A quadcopter carries its 3.5 kg battery on an upper deck above the electronics. Design that deck.

Datum: craft centre, x forward, mm.

- It rests on eight posts, 5 across with M3 threads, at (±34.6, ±9.3), (87.7, ±15.6) and (−96.8, ±10).
- The battery sits on a pad 60 × 25 at the centre and presses down with 112 N at full thrust.
- Two upright camera plates, 2.5 thick with inner faces about 19 apart, each send a tab up through the deck from x = 82 to 88.5. Their front horns rise from x = 96.5, and the deck must stop short of them.
- The battery lead should be able to pass down behind the pad, and an antenna socket of 8 mm with two M2 screws 13 apart sits in the tail.
- Rain and dust; 3,000 a year.

The worst case is 112 N at the middle of the 69.2 mm span between the inner posts. I keep that stretch solid and 26 mm wide. In 2 mm sheet with free ends the stress is 112 × 69.2 / 4 / 17.3 = 112 MPa, and carbon-epoxy at 55 GPa sags 0.8 mm. That suits carbon, which takes 600 MPa in bending. The parts list, however, names phenolic laminate, which breaks at roughly 100 to 150 MPa and at some 7 GPa would sag 0.8 × 55 / 7 = 6 mm. That entry must be changed to 3K twill carbon-epoxy sheet before any deck is ordered; a laminate deck must not fly.

All openings lie outside the loaded span: a long slot in front, a pointed window behind for the battery lead, and the 8 mm antenna hole at x = −85.5.

The front edge stops at x = 96, half a millimetre short of the camera plates' horns. The tab slots are 6.6 × 2.6 mm with drilled corner reliefs, so square tabs seat fully. Drilling and routing in one set-up keeps slots and post holes in step.

The part in FreeCAD (millimetres):

```python
"""Top plate."""

import math

import FreeCAD as App
import Part
from FreeCAD import Vector

TOP_T = 2
NOSE_T = 2.5  # camera plates
M3_HOLE, M2_HOLE = 3.2, 2.2
FRONT_POST, INNER_POST, REAR_POST = (87.7, 15.6), (34.6, 9.3), (-96.8, 10)
SLOT_TIP_R, SLOT_SHOULDER_R = 1.5, 2
TOP_EDGE = [(87.7, 8.4, 7), (96, 8.4, 1), (96, 15.5, 7), (89, 20.5, 7), (83, 20, 5), (79, 15.3, 2),
            (46, 15.5, 10), (39.5, 16.5, 10), (34, 15.8, 4), (30.5, 13, 2), (-25, 13, 3), (-30, 16.2, 4), (-38, 16.6, 10),
            (-82, 11.3, 1.5), (-87.3, 15.8, 2), (-100.5, 12.5, 3), (-104.5, 7.2, 0.8), (-96, 6, 2), (-92, 0, 2)]
FRONT_SLOT = (62.5, 34, 8.5)  # x, length, width
LEAD_WINDOW = [(-40.5, 0, 1.5), (-46.5, 8.8, 1.5), (-72, 4.3, 2), (-75.2, 0, 1.5)]
ANTENNA_X, ANTENNA_HOLE, ANTENNA_SCREWS = -85.5, 8, 13
CAMERA_W = 19  # standard micro camera
UPPER_TAB = (12.7, 19.2)
TAB_PLAY = 0.1
RELIEF_D = 1.5
SLOTS_APART = CAMERA_W + 0.1  # the camera's side screws draw the tabs against the slots' inner walls
CAMERA_X, CAMERA_Y = 69.3, (SLOTS_APART + NOSE_T + TAB_PLAY) / 2


def pair(x, y):
    return [(x, y), (x, -y)]


def four(x, y):
    return pair(x, y) + pair(-x, y)


def shifted(corners, dx):
    return [(x + dx, y, r) for x, y, r in corners]


def mirrored_y(corners):
    """The -y side of an edge, in the order that carries it on."""
    return [(x, -y, r) for x, y, r in reversed(corners) if y]


def joined(arcs):
    """The face inside arcs (start, middle, end), joined by straight lines."""
    edges = []
    for (start, middle, end), following in zip(arcs, arcs[1:] + arcs[:1]):
        edges.append(Part.Arc(start, middle, end).toShape())
        edges.append(Part.LineSegment(end, following[0]).toShape())
    return Part.Face(Part.Wire(edges))


def outline(corners):
    """The face inside corners (x, y, radius), which run anticlockwise."""
    points = [Vector(x, y, 0) for x, y, _ in corners]
    arcs = []
    for i, (_, _, radius) in enumerate(corners):
        point = points[i]
        back = (points[i - 1] - point).normalize()
        ahead = (points[(i + 1) % len(points)] - point).normalize()
        half_angle = back.getAngle(ahead) / 2
        reach = radius / math.tan(half_angle)
        inward = (back + ahead).normalize()
        middle = point + inward * (radius / math.sin(half_angle) - radius)
        arcs.append((point + back * reach, middle, point + ahead * reach))
    return joined(arcs)


def symmetric(corners):
    return outline(corners + mirrored_y(corners))


def pointed_slot(x, length, width):
    half, tip = width / 2, length / 2
    return symmetric(shifted([(tip, 0, SLOT_TIP_R), (tip - half, half, SLOT_SHOULDER_R), (half - tip, half, SLOT_SHOULDER_R), (-tip, 0, SLOT_TIP_R)], x))


def tab_slots(tab):
    """The two slots for the camera plates' tabs, with a drilled relief in each corner."""
    length, width = tab[1] - tab[0] + TAB_PLAY, NOSE_T + TAB_PLAY
    radius = RELIEF_D / 2
    slots = []
    for x, y in pair(CAMERA_X + sum(tab) / 2, CAMERA_Y):
        arcs = []
        for sx, sy in ((1, 1), (-1, 1), (-1, -1), (1, -1)):
            corner = Vector(x + sx * length / 2, y + sy * width / 2, 0)
            on_end = corner - Vector(0, sy * radius, 0)
            on_side = corner - Vector(sx * radius, 0, 0)
            middle = corner + Vector(sx, sy, 0) * (radius / math.sqrt(2))
            if sx == sy:
                arcs.append((on_end, middle, on_side))
            else:
                arcs.append((on_side, middle, on_end))
        slots.append(joined(arcs))
    return slots


def hole(x, y, diameter):
    return Part.makeCylinder(diameter / 2, TOP_T, Vector(x, y, 0))


POSTS = four(*INNER_POST) + pair(*FRONT_POST) + pair(*REAR_POST)

up = Vector(0, 0, TOP_T)
plate = symmetric(TOP_EDGE).extrude(up)
for window in [pointed_slot(*FRONT_SLOT), symmetric(LEAD_WINDOW)] + tab_slots(UPPER_TAB):
    plate = plate.cut(window.extrude(up))
for x, y in POSTS:
    plate = plate.cut(hole(x, y, M3_HOLE))
plate = plate.cut(hole(ANTENNA_X, 0, ANTENNA_HOLE))
for x, y in pair(ANTENNA_X, ANTENNA_SCREWS / 2):
    plate = plate.cut(hole(x, y, M2_HOLE))

result = plate
Part.show(result)
```
